One sheet of a servo motor's stator, stacked to 100 mm. Radii are from the motor's axis, angles from the horizontal.

The winding is twelve coils, one to a tooth, each of 34 turns of 1.06 mm wire with 60 mm² of room on either side. It is laid by a needle 2.4 mm wide that passes through the slot's mouth. The slots get a 0.25 mm liner. The eight-pole rotor turns at 1,500 rpm and drives an estimated 1.54 mWb through each tooth. Its end caps measure 73 mm across and may run 0.1 mm off centre.

Outside, an aluminium housing bored 122 mm (-0.04 to 0) is shrunk on and must be at least 0.10 mm tight. Two 4 mm pins at the top reach in to radius 58.7. The end insulators have 2.7 mm pegs at radius 56.8, at 30, 150, 210 and 330°.

Peak torque is 25 N m. Make enough for 20,000 motors, four million sheets a year.

Four million sheets a year pay for a progressive die. Eight poles at 1,500 rpm give 100 Hz, where 0.5 mm M400-50A is thin enough and cheaper than finer grades. Two hundred sheets make the stack, bonded by varnish on the strip.

A tooth 11 mm wide carries 1.54 mWb / (11 × 100 mm²) = 1.4 T. The ring behind takes up to 0.58 (1/√3) of that flux, as neighbouring teeth are 120 electrical degrees apart, so it would need 6.4 mm; it has 6.7 mm at the slots' deepest point. The bore is 74 mm, which clears the rotor's caps by 0.5 mm. Slots open 3 mm wide, 0.3 mm more than the needle on each side, between shoes 1.5 mm thick at their tips.

The outside is 122.1 mm (0 to +0.11) for the shrink fit, which is then 0.10 to 0.25 mm tight. The notch for the pins is 4.1 mm wide and ends 0.3 mm below their tips. Notch and peg holes lie behind teeth, where the ring is widest. They leave at least 5.5 mm of it, which is enough there: on a tooth's middle line the ring carries at most 0.29 of a tooth's flux, half of its peak between teeth, and needs 3.2 mm.

CAD program (FreeCAD, mm):

```python
"""Stator lamination."""

import math
import FreeCAD as App
import Part
from FreeCAD import Vector

BORE = 122
SHRINK_FIT = 0.1  # the least: the bands of bore and sheet only add to it. At its working 105 C the housing has outgrown the stator by 0.1
SHEET = 0.5
TEETH, STATOR_BORE, TOOTH_W, TOOTH_ROOT, SHOE_BACK, SHOE_TIP, SLOT_OPENING = 12, 74, 11, 52.5, 39.7, 38.5, 3
TOOTH_PITCH = 360 / TEETH
PEG_R = 56.8
PEG_ANGLES = (30, 150, 210, 330)
PEG_HOLE = 3
LOCK_NOTCH_W, LOCK_NOTCH_DEPTH = 4.1, 2.6
Z = Vector(0, 0, 1)


def polar(r, angle):
    return r * math.cos(math.radians(angle)), r * math.sin(math.radians(angle))


def outline(points):
    """A closed face through (x, y) or (x, y, corner radius)."""
    corners = []
    for i, (x, y, *radius) in enumerate(points):
        corner = Vector(x, y, 0)
        if not radius:
            corners.append([corner])
            continue
        r = radius[0]
        back = (Vector(*points[i - 1][:2], 0) - corner).normalize()
        ahead = (Vector(*points[(i + 1) % len(points)][:2], 0) - corner).normalize()
        half = back.getAngle(ahead) / 2
        tangent = r / math.tan(half)
        middle = (back + ahead).normalize() * (r / math.sin(half) - r)
        corners.append([corner + back * tangent, corner + middle, corner + ahead * tangent])
    edges = []
    for i, corner in enumerate(corners):
        edges.append(Part.LineSegment(corners[i - 1][-1], corner[0]).toShape())
        if len(corner) == 3:
            edges.append(Part.Arc(*corner).toShape())
    return Part.Face(Part.Wire(edges))


def in_slot(along, across):
    """A point given along and across a tooth, seen from the middle line of the slot beside it."""
    half = math.radians(TOOTH_PITCH / 2)
    return along * math.cos(half) + across * math.sin(half), along * math.sin(half) - across * math.cos(half)


SLOT_APEX = TOOTH_ROOT / math.cos(math.radians(TOOTH_PITCH / 2))
SLOT_SIDE = [(STATOR_BORE / 2 - 1, SLOT_OPENING / 2), (SHOE_TIP, SLOT_OPENING / 2, 0.3), (*in_slot(SHOE_BACK, TOOTH_W / 2), 0.3), (*in_slot(TOOTH_ROOT, TOOTH_W / 2), 0.5)]
SLOT = [*SLOT_SIDE, (SLOT_APEX, 0), *[(x, -y, *r) for x, y, *r in SLOT_SIDE[::-1]]]

# the seams of both cylinders are turned into the notch and a slot, so that no face is split
lamination = Part.makeCylinder((BORE + SHRINK_FIT) / 2, SHEET).rotated(Vector(), Z, 90)
bore = Part.makeCylinder(STATOR_BORE / 2, SHEET).rotated(Vector(), Z, TOOTH_PITCH / 2)

slot = outline(SLOT).extrude(Vector(0, 0, SHEET))
slots = [slot.rotated(Vector(), Z, (i + 0.5) * TOOTH_PITCH) for i in range(TEETH)]

peg_holes = [Part.makeCylinder(PEG_HOLE / 2, SHEET, Vector(*polar(PEG_R, a), 0)) for a in PEG_ANGLES]

lock_notch = outline([
    (-LOCK_NOTCH_W / 2, BORE / 2 - LOCK_NOTCH_DEPTH, 0.3),
    (LOCK_NOTCH_W / 2, BORE / 2 - LOCK_NOTCH_DEPTH, 0.3),
    (LOCK_NOTCH_W / 2, BORE / 2 + LOCK_NOTCH_DEPTH),
    (-LOCK_NOTCH_W / 2, BORE / 2 + LOCK_NOTCH_DEPTH),
]).extrude(Vector(0, 0, SHEET))

result = lamination.cut([bore, *slots, *peg_holes, lock_notch])
Part.show(result)
```
